I need the short stiffener that closes the top bay on the outside of a vacuum chamber's side wall. The wall is 12 mm steel with 90 kPa pushing it inward. Below the bay a level rib stands 80 mm out from the wall; above it the roof plate overhangs by the same 80. From the rib's upper face to the roof's underside is 290.5 mm. The stiffener joins wall, rib and roof so that they bend together.

Count on a strip of wall 540 mm wide hanging on it. Weld seams already run along the corners where wall meets rib and wall meets roof, and your part must not sit on them. It stands indoors, painted with the chamber. We build 40 a year.

The strip loads the stiffener with 0.09 x 540 = 49 N/mm. Over 290.5 mm, simply supported, that is 0.52 kN m. A flat plate on edge, 80 deep and 15 thick, has 16,000 mm³ without any help from the wall, so it bears 32 MPa. The 80 mm depth also meets the rib and the overhang over their full width, which gives the end welds as much length as there is.

I cut it from S355 plate by laser: a rectangle of 290.5 x 80 with a quarter-round cope of R15 at both corners next to the wall. The copes step over the existing seams. They leave 65 mm of end face, where 7 kN of shear makes only 7 MPa. Cut to the nominal gap, the piece is ground to a K at both ends, with a root gap of 1 mm, and welded through.

The model, in build123d:

```python
"""Top upright rib."""

import functools
from build123d import *

WALL_T = 12
RIB_H = 80
RIB_T = 15
ROOF_Z = 2990
CEILING_Z = ROOF_Z - WALL_T
RING_PITCH = 300
RING_Z = [280 + RING_PITCH * k for k in range(9)]
COPE_R = 15  # at each end of a rib that is welded in between the rings
S355 = "structural steel S355"
BLUE = "#0f4cc0 paint"
PIECES = {}


def listed(function, entry):
    """Enters a piece in PIECES under its function's name, and builds it once."""
    name = function.__name__.removeprefix("make_").replace("_", " ").capitalize()
    PIECES[name] = entry

    @functools.cache
    @functools.wraps(function)
    def build():
        part = function()
        part.label = name
        return part
    return build


def made(material, finish, **more):
    return lambda function: listed(function, {"folder": function.__name__.removeprefix("make_"), "material": material, "finish": finish, **more})


def plate(along_x, along_y, thickness, holes=(), cuts=()):
    """A plate about z = 0. A side is a length about the origin, or (from, to). holes: (d, points); cuts: (width, height, points)."""
    (x0, x1), (y0, y1) = (side if isinstance(side, tuple) else (-side / 2, side / 2) for side in (along_x, along_y))
    with BuildPart() as piece:
        with BuildSketch():
            with Locations((x0, y0)):
                Rectangle(x1 - x0, y1 - y0, align=Align.MIN)
            for d, points in holes:
                with Locations(*points):
                    Circle(d / 2, mode=Mode.SUBTRACT)
            for width, height, points in cuts:
                with Locations(*points):
                    Rectangle(width, height, mode=Mode.SUBTRACT)
        extrude(amount=thickness / 2, both=True)
    return piece.part


def bay_rib(length):
    """A rib that stands on y = 0 and fills one bay of a wall; its copes clear the seams in the bay's corners."""
    return plate((0, length), (0, RIB_H), RIB_T, holes=[(2 * COPE_R, [(0, 0), (length, 0)])])


@made(S355, BLUE)
def make_top_upright_rib():
    return bay_rib(CEILING_Z - RING_Z[-1] - RIB_T / 2)


result = make_top_upright_rib()
```
